Behind a servo motor's rear bracket, which may reach 90 °C, this part holds the lamp and the circuit board of an optical encoder in line with a turning glass disc; heights are from the bracket's rear face. The bracket offers a 20 mm centring bore and three M3 threads at radius 23.5 mm (30°, 150°, 270°), the disc is 33.2 mm across with its underside at 7 mm, and its hub is 14 mm thick through the bore and 18 mm from 5.5 mm up. The lamp shines up at radius 14.5 mm (0°): a can 4 mm high with its lens, with a flange of up to 5.84 mm and on its rim a 1 mm tab at 45° to the outward line, whose two bare legs, 0.45 mm thick and 2.54 mm apart, must pass under the flange without touching it and rise at radius 19 mm. The board lies at 10 mm, has 2.6 mm locating holes at radius 21.5 mm (210°, 330°) and must shift 0.3 mm each way for setting; 30,000 are needed a year.

Lamp, disc and board have to keep their places on a hot bracket. PPS-GF40 holds its size at 90 °C, and one moulding replaces several brackets.

A 19.85 mm spigot, 2 mm deep, centres it. Its 16.85 mm opening clears the hub by 1.4 mm all round. From there a 1.5 mm floor runs out to a cup 43 mm across, and three 6.6 mm columns carry the board at 10 mm and pass its screws.

The two pegs are just under 2 mm thick, so the board can move 0.3 mm in its holes before it is clamped.

The lamp sits in a 5.9 mm socket, open on the outer side for its legs. Its flange stands on a 0.45 mm ledge, and a groove 0.7 mm deep in the floor takes the bare legs below it, so they can't short on the metal. The lens ends about 1 mm under the disc.

The part in OpenSCAD (millimetres):

```openscad
// Encoder base.

$fn = 180;
eps = 0.01;

m3_clear = 3.4;
bracket_bore = 20;
board_t = 1.6;
track_r = 14.5;
base_d = 43;
base_wall = 1.5;
base_h = 10;
base_spigot = 2;
base_play = 0.15;
column_r = 23.5;
column_d = 6.6;
column_angle = 30;
peg_r = 21.5;
peg_d = 2;
peg_boss_d = 3.6;
peg_angles = [210, 330];
lamp_d = 4.7;
lamp_leg_r = 19;
lamp_tab = 1;
lamp_socket_d = 5.9;
lamp_socket_h = 2.5;
lamp_ledge = 0.45;
leg_groove = [5.3, 3.6];
leg_groove_depth = 0.7;  // the bare legs pass clear under the can's metal flange
groove_corner_r = 0.5;
floor_fillet = 0.5;

function lean(height, angle) = height * tan(angle);
function polar(r, angle) = [r * cos(angle), r * sin(angle)];

column_spots = [for (k = [0:2]) polar(column_r, column_angle + 120 * k)];
peg_spots = [for (angle = peg_angles) polar(peg_r, angle)];

room_r = base_d / 2 - base_wall;
spigot_r = (bracket_bore - base_play) / 2;
taper = lean(base_h, 1);

// The round shell, with a fillet between its floor and its leaning wall
module shell() {
    wall_angle = atan(taper / (base_h - base_wall));
    fillet_x = room_r - floor_fillet / tan((90 + wall_angle) / 2);
    steps = 16;
    rotate_extrude()
        polygon(concat(
            [[spigot_r - base_wall, -base_spigot],
             [spigot_r - 0.3, -base_spigot],
             [spigot_r, 0.3 - base_spigot],
             [spigot_r, 0],
             [base_d / 2, 0],
             [base_d / 2 - taper, base_h],
             [room_r + taper, base_h]],
            [for (i = [0:steps])
                let (a = -wall_angle - (90 - wall_angle) * i / steps)
                [fillet_x, base_wall + floor_fillet] + polar(floor_fillet, a)],
            [[spigot_r - base_wall + 0.1, base_wall]]
        ));
}

module post(d) {
    cylinder(h = base_h, r1 = d / 2, r2 = d / 2 - taper);
}

// The lamp's socket takes its flange, and is open toward its legs and its tab
module lamp_socket() {
    difference() {
        translate([0, 0, -eps])
            cylinder(h = lamp_socket_h + eps, r = lamp_socket_d / 2 + 1.2);
        translate([0, 0, lamp_ledge])
            cylinder(h = lamp_socket_h, r = lamp_socket_d / 2);
        translate([lamp_tab, -lamp_d, -1])
            cube([lamp_d, 2 * lamp_d, lamp_socket_h + 2]);
    }
    // The flange stands on a ledge
    translate([0, 0, -eps])
        cylinder(h = lamp_ledge + eps, r = lamp_socket_d / 2);
}

// The legs lie in a groove below the ledge
module lamp_groove() {
    h = leg_groove_depth + lamp_ledge + eps;
    hull()
        for (x = [-1, 1], y = [-1, 1])
            translate([x * (leg_groove[0] / 2 - groove_corner_r),
                       y * (leg_groove[1] / 2 - groove_corner_r), 0])
                cylinder(h = h, r1 = groove_corner_r, r2 = groove_corner_r + lean(h, 1));
}

difference() {
    union() {
        shell();
        for (p = column_spots)
            translate(p) post(column_d);
        for (p = peg_spots) {
            translate(p) post(peg_boss_d);
            translate([p[0], p[1], base_h - eps])
                cylinder(h = board_t + 0.4 + eps, r1 = peg_d / 2 - 0.03, r2 = peg_d / 2 - 0.1);
        }
        translate([track_r, 0, base_wall]) lamp_socket();
    }
    for (p = column_spots)
        translate([p[0], p[1], -eps])
            cylinder(h = base_h + 2 * eps, r1 = m3_clear / 2 - 0.1, r2 = m3_clear / 2 + 0.05);
    translate([(track_r + lamp_leg_r) / 2, 0, base_wall - leg_groove_depth])
        lamp_groove();
}
```
